- Seals the lid of a vented water tank against splashes and damp air; the water stays below the rim.
- Datum: centre of the tank. The rim is a flat steel frame, 300 by 398 mm outside with 3 mm corners, and its window is 259.6 by 360. The lid covers it.
- 16 M4 screws: x ±143 at y 0, ±75 and ±150; y ±192 at x 0 and ±80.
- On each screw a steel spacer, 8 mm across and 2 mm high, sets the gap between rim and lid.
- The lid is 1.2 mm sheet and may not be quite flat.
- Water vapour with glycol, 5 to 40 °C.
- 400 a year.

With no water pressure on the joint, the seal has to follow a thin lid under light force. A solid rubber sheet would bow the lid between screws that stand up to 80 mm apart. I use closed-cell EPDM foam, 3 mm thick. The spacers stop it at 2 mm, a squeeze of one third, so tightening the screws further can't crush it.

The outline follows the rim. The window is 264 by 362, slightly larger than the rim's own, so no foam hangs over the water. That leaves a band 18 mm wide.

The holes are 8 mm and fit round the spacers. They leave 3 mm of foam outside and 7 mm inside, and the inner web is the one that seals.

The frame is cut in one piece, with no joint at the corners. A steel-rule die is cheap enough for this volume, and webs of 3 mm come out clean on it.

CAD program (FreeCAD, mm):

```python
"""Lid gasket, drawn at its free thickness. The tank's centre is at x 158, y 279, and the top of the rim at z 460."""

import FreeCAD as App
import Part
from FreeCAD import Vector

T = 1.2  # the lid's sheet
TANK_X0 = 26
TANK_X1 = 290
TANK_Y0 = 98
TANK_Y1 = 460
RIM_Z = 460
TANK_X, TANK_Y, TANK_W, TANK_L = (TANK_X0 + TANK_X1) / 2, (TANK_Y0 + TANK_Y1) / 2, TANK_X1 - TANK_X0, TANK_Y1 - TANK_Y0
RIM = 18
RIM_INSET = 11
GASKET, SQUEEZED, SPACER_D = 3, 2, 8  # closed-cell EPDM; the lid is screwed down on spacers in it
LID_Z, SUNK = RIM_Z + SQUEEZED, (GASKET - SQUEEZED) / 2
LID_TOP = LID_Z + T
SCREWS = {
    "lid sides": [(x, TANK_Y + y) for x in (TANK_X0 - RIM_INSET, TANK_X1 + RIM_INSET) for y in range(-150, 151, 75)],
    "lid ends": [(TANK_X + x, y) for y in (TANK_Y0 - RIM_INSET, TANK_Y1 + RIM_INSET) for x in (-80, 0, 80)],
}

z = RIM_Z - SUNK
t = GASKET
hole = SPACER_D


def rounded_plate(width, length, radius):
    """A plate centred on the tank, with its upright edges rounded."""
    plate = Part.makeBox(width, length, t, Vector(TANK_X - width / 2, TANK_Y - length / 2, z))
    upright = [e for e in plate.Edges if abs(e.CenterOfMass.z - (z + t / 2)) < 0.01]
    return plate.makeFillet(radius, upright)


blank = rounded_plate(TANK_W + 2 * RIM, TANK_L + 2 * RIM, 3)
window = rounded_plate(TANK_W, TANK_L, 3)
holes = [
    Part.makeCylinder(hole / 2, LID_TOP - z, Vector(x, y, z))
    for x, y in SCREWS["lid sides"] + SCREWS["lid ends"]
]

result = blank.cut(window).cut(Part.makeCompound(holes))
Part.show(result)
```
